The motor driver of a classroom robot car needs cooling. Its bridge chip turns up to 1.6 W into heat in normal driving, in still air at up to 35 °C.

The chip stands upright on the board. Its metal tab is 20 mm wide and 1.6 mm thick, with a hole for an M3 x 6 screw 18 mm above the board. Use the tab's back as datum: the chip's body reaches 5 mm in front of it and is also 20 mm wide. Nuts on the board leave 30 mm of width free behind the chip, and the board ends 7.5 mm behind the datum. Plated holes can go wherever you want them, and no track runs beneath.

Hands will push the top with 15 N, forward or back, and the chip's legs must not take that. Yearly need: 5,000.

The shape is the same all the way up, so it is sawn from an aluminium 6063 extrusion, 23 mm wide and 24.5 mm high, and anodised black to radiate better. With six fins 1.1 mm thick, about 29 cm² of surface stays open to the air beside the tab. At 10 W/m²K that means 1.6 / 0.029 = 55 K above the room, so 90 °C when the room is at 35 °C: safe for the chip, but about 25 K over the 65 °C or so at which bare metal burns a finger within a second. Bare, the sink is too hot for the hands that will push it. So the driver's designer is asked for a slotted guard over sink and chip, and no car goes to a class without it. It is of polycarbonate, which stays stiff at 120 °C, with walls 1.2 mm thick, 2 mm clear of the sink at the sides, back and top (29.4 mm wide in all), 4 mm clear of it in front, where the chip's legs reach 9.9 mm before the datum, and slots no wider than 4 mm. Two ears, also 1.2 mm thick, go under the nuts beside the sink and hold the guard down; the chip bears 150 °C inside, so it can stand the warmer air. The ears' 3.2 mm holes lie 37 mm apart, 4.5 mm behind the datum, and the 6 mm studs there are long enough for board, ear and nut (1.6 + 1.2 + 2.4 = 5.2 mm). The guard reaches 3.2 mm past the board's rear edge, where there is room, and the motor leads that loop beside the sink are to be laid 2 mm further out. The sink itself needs no change to fit under it.

The web is 3 mm thick, and 4.5 mm between the middle fins, where the screw gets 4.4 mm of thread.

Two holes of 1.5 mm in the foot take pressed pins that are soldered into the board. They lie in line with fins, where there is more metal behind them. The outer fins also run forward past the chip, so the foot is 15 mm deep. A 15 N push on the guard's top, 27.7 mm above the board, may lean it against the sink, and then pulls each pin with at most 15 x 27.7 / 5.8 / 2 = 36 N.

CAD program (CadQuery, mm):

```python
"""Heat sink."""

import cadquery as cq

M3 = 3
SINK_W, SINK_H, SINK_WEB, SINK_FRONT, SINK_BACK = 23, 24.5, 3, -7.5, 7.5
FINS, FIN = 6, 1.1
SINK_THREAD = 4.5  # the web is this thick between the middle fins
SINK_PIN_D, SINK_PIN_DEPTH, SINK_PIN_Y = 1.5, 6, 1.7  # solder pins in the foot of the web
TAB_HOLE_Z = 18
FIN_PITCH = (SINK_W - FIN) / (FINS - 1)
PITCH = 2.54


def row(count, pitch=PITCH, y=0):
    return [((k - (count - 1) / 2) * pitch, y) for k in range(count)]


SINK_PINS = row(2, 3 * FIN_PITCH, SINK_PIN_Y)


def sink_profile():
    """The chip's tab lies on y = 0."""
    low = (True, False)
    web = cq.Workplane("XY").rect(SINK_W, SINK_WEB, centered=low).extrude(SINK_H)
    thread = cq.Workplane("XY").rect(FIN_PITCH, SINK_THREAD, centered=low).extrude(SINK_H)
    return (
        web.union(thread)
        .pushPoints(row(FINS, FIN_PITCH))
        .rect(FIN, SINK_BACK, centered=low)
        .extrude(SINK_H)
        .pushPoints(row(2, SINK_W - FIN, SINK_FRONT))
        .rect(FIN, -SINK_FRONT, centered=low)
        .extrude(SINK_H)
        .edges("|Z")
        .fillet(0.4)
    )


tab_hole = (
    cq.Workplane("XZ", origin=(0, 0, TAB_HOLE_Z))
    .circle(M3 / 2)
    .extrude(SINK_BACK + 1, both=True)
)
pin_holes = (
    cq.Workplane("XY")
    .pushPoints(SINK_PINS)
    .circle(SINK_PIN_D / 2)
    .extrude(SINK_PIN_DEPTH + 0.5)
)

result = sink_profile().cut(tab_hole).cut(pin_holes)
```
